A foam pad on the arm of a child's camping chair needs protection from food, rain, sun and small fingernails. The pad is a plain cylinder, 32 mm across and 282 mm long, already on its tube. What covers it must go on from one end, before the arm is riveted to its hinge, and must not slide or turn in use. Fittings at the two ends of the pad leave 296 mm between them. Nothing loads it beyond a resting forearm and the grip of an adult's hand. It should match the cloth of the seat; 40,000 a year.

The seat's coated polyester cloth, 0.5 mm thick, suits the arm as well: it wipes clean and is already in the sewing room. The cover is one rectangle closed into a sleeve, about 115 x 282 mm when flat.

The foam holds it, without glue or drawstring, and the place of the seam decides how well. Taut cloth pulls the bends at the lips open as far as the stitches, so all the cloth between the stitches counts. A seam 6 mm from the edges of the blank leaves 102.9 mm there, and the pad takes 102.1 mm (π x 32.5), so that sleeve is slack and free to turn. I therefore put the seam 7.5 mm from the edges, right at the roots of the lips. The 99.9 mm of cloth between the stitches then makes a sleeve 31.3 mm inside, which squeezes the pad by 0.7 mm, and still by 0.4 mm if the seam runs 0.5 mm too near the edges. A much tighter sleeve would be harder to pull on over the full length.

Both long edges turn outward into lips, 7.5 mm wide, that lie face to face and are sewn together. That makes one straight seam, which a machine can reach from outside. The ends stay open and follow the ends of the pad. I cut the blank by laser, which fuses the edges, so neither lips nor ends need a hem.

The part in CadQuery (millimetres):

```python
"""Arm cover."""

import math
import cadquery as cq

PAD_D = 32
PAD_L = 282
COVER_GRIP = 0.7  # the sleeve's squeeze on the pad
CLOTH = 0.5
STITCH_GAP = 0.05

# the lips bend tightly, since taut cloth pulls wider bends open
COVER_R, COVER_LIP_R = (PAD_D - COVER_GRIP + CLOTH) / 2, 0.5
COVER_LIP = math.acos((COVER_LIP_R + (CLOTH + STITCH_GAP) / 2) / (COVER_R + COVER_LIP_R))
COVER_FLAP = 7.5  # from the seam, at the lips' roots, to the edges

# the lips bend about (lip_x, lip_y) and its mirror image
lip_x = COVER_LIP_R + (CLOTH + STITCH_GAP) / 2
lip_y = -(COVER_R + COVER_LIP_R) * math.sin(COVER_LIP)
end_y = lip_y - COVER_FLAP

# inner and outer face of the cloth
inner_r, outer_r = COVER_R - CLOTH / 2, COVER_R + CLOTH / 2
inner_x, outer_x = STITCH_GAP / 2, STITCH_GAP / 2 + CLOTH
inner_lip_r, outer_lip_r = COVER_LIP_R + CLOTH / 2, COVER_LIP_R - CLOTH / 2

# where the lips run into the round, and the middles of the lip bends
c, s = math.cos(COVER_LIP), math.sin(COVER_LIP)
mid_c, mid_s = math.cos(COVER_LIP / 2), math.sin(COVER_LIP / 2)
inner_mid = (lip_x - inner_lip_r * mid_c, lip_y + inner_lip_r * mid_s)
outer_mid = (lip_x - outer_lip_r * mid_c, lip_y + outer_lip_r * mid_s)

result = (
    cq.Workplane("XY")
    .moveTo(inner_x, end_y)
    .lineTo(inner_x, lip_y)
    .threePointArc(inner_mid, (inner_r * c, -inner_r * s))
    .threePointArc((0, inner_r), (-inner_r * c, -inner_r * s))
    .threePointArc((-inner_mid[0], inner_mid[1]), (-inner_x, lip_y))
    .lineTo(-inner_x, end_y)
    .lineTo(-outer_x, end_y)
    .lineTo(-outer_x, lip_y)
    .threePointArc((-outer_mid[0], outer_mid[1]), (-outer_r * c, -outer_r * s))
    .threePointArc((0, outer_r), (outer_r * c, -outer_r * s))
    .threePointArc(outer_mid, (outer_x, lip_y))
    .lineTo(outer_x, end_y)
    .close()
    .extrude(PAD_L)
)
```
